A 14 g camera behind a dome must tilt 45 degrees up and down about a cross axis through the dome's centre, inside a clear radius of 40 mm, and this part carries it. Measured along that axis from the centre, a servo's 4.8 mm splined output ends at x = 14.8, with an M2 thread in its end, and the servo's bracket has a bearing hole for a 3 mm pin in a cheek whose outer face is at x = -18.5. The servo's housing ends at x = 11.8, and ahead of the axis servo and bracket reach 12.5 mm from it. The camera's 32 mm square board has its back 18 mm ahead of the axis and holes 28 mm apart both ways; the servo stalls at 0.18 N m, the place is dry, and 40 are needed a year.

Forty a year of a small bracket with bosses on two sides suits powder-printed PA12, which needs no tool.

It is a U: a 2.5 mm plate ahead of the axis and two 3 mm arms back to it. The farthest corner is 34 mm from the centre, so it swings clear inside 40. The plate's back, 13 mm from the axis, passes the bracket with 0.5 mm to spare, and the boss on the servo's side stops 0.5 mm short of the housing. Four bosses hold the camera board 2.5 mm off the plate and take tapping screws in 1.7 mm holes.

On the servo's side a boss forms the seat, 2.5 mm long. The bore is 4.5 mm, 0.3 under the spline, for the teeth to bite their own seat and an M2 screw to clamp it. A powder print scatters by about 0.2 mm, so a bore only 0.08 under the spline could come out 0.12 wider than it, and the teeth would bite nothing. At the widest that 4.5 can come out, 4.7, the teeth still bite 0.05 mm deep. At stall some 20 teeth then carry 0.18/0.0024 = 75 N on 20 x 0.05 x 2.5 = 2.5 mm², 30 MPa, where PA12 yields at about 45. The other arm has a 3.2 mm hole, in which the pin is bonded, so that it turns in the bracket's cheek.

CAD program (FreeCAD, mm):

```python
"""Camera cradle."""

import FreeCAD as App
import Part
from FreeCAD import Vector

SERVO_X = 1
CAMERA_HOLES, CAMERA_BOARD, CAMERA_Y, CRADLE_Y = 28, 32, -18, (-15.5, -13)
CRADLE_ARMS = (-25, 15)
BRACKET_T = 3
CLEAR = {2: 2.4, 2.5: 2.9, 3: 3.4, 4: 4.5, 5: 5.5, 6: 6.6, 8: 9}
X = Vector(1, 0, 0)
Y = Vector(0, 1, 0)


def bore(shape, places, direction, d, depth):
    return shape.cut([Part.makeCylinder(d / 2, depth, place, direction) for place in places])


def block(x, y, z):
    """A box between the given limits."""
    return Part.makeBox(x[1] - x[0], y[1] - y[0], z[1] - z[0], Vector(x[0], y[0], z[0]))


def arm(x):
    """A cradle arm from x, with its two free corners rounded."""
    corners = [(CRADLE_Y[1], -9), (6, -5.5), (6, 5.5), (CRADLE_Y[1], 9)]
    points = [Vector(x, y, z) for y, z in corners]
    solid = Part.Face(Part.makePolygon(points + points[:1])).extrude(X * BRACKET_T)
    ends = [e for e in solid.Edges if e.CenterOfMass.y > 5.99 and abs(e.CenterOfMass.z) > 5]
    return solid.makeFillet(4.5, ends)


CAMERA_SEATS = [Vector(sx * CAMERA_HOLES / 2, CAMERA_Y, sz * CAMERA_HOLES / 2) for sx in (-1, 1) for sz in (-1, 1)]
SMALL_PILOT, TILT_PIN = 1.7, 3
SPLINE_D, SPLINE_TOP = 4.8, SERVO_X + 13.8

half = CAMERA_BOARD / 2 + 1
cradle = block((CRADLE_ARMS[0], CRADLE_ARMS[1] + BRACKET_T), CRADLE_Y, (-half, half))
parts = [arm(x) for x in CRADLE_ARMS]
parts.append(Part.makeCylinder(4.5, 2.7, Vector(CRADLE_ARMS[1] - 2.7, 0, 0), X))
parts += [Part.makeCylinder(2.6, CRADLE_Y[0] - CAMERA_Y, seat, Y) for seat in CAMERA_SEATS]
cradle = cradle.multiFuse(parts).removeSplitter()
cradle = bore(cradle, CAMERA_SEATS, Y, SMALL_PILOT, CRADLE_Y[1] - CAMERA_Y)
cradle = bore(cradle, [Vector(SPLINE_TOP, 0, 0)], -X, SPLINE_D - 0.3, 3)  # the servo's spline bites into it, even at the print's widest, and its screw clamps it
cradle = bore(cradle, [Vector(CRADLE_ARMS[1] + BRACKET_T, 0, 0)], -X, CLEAR[2], 4)
cradle = bore(cradle, [Vector(CRADLE_ARMS[0], 0, 0)], X, TILT_PIN + 0.2, BRACKET_T)  # the pin is bonded in

result = cradle.removeSplitter()
Part.show(result)
```
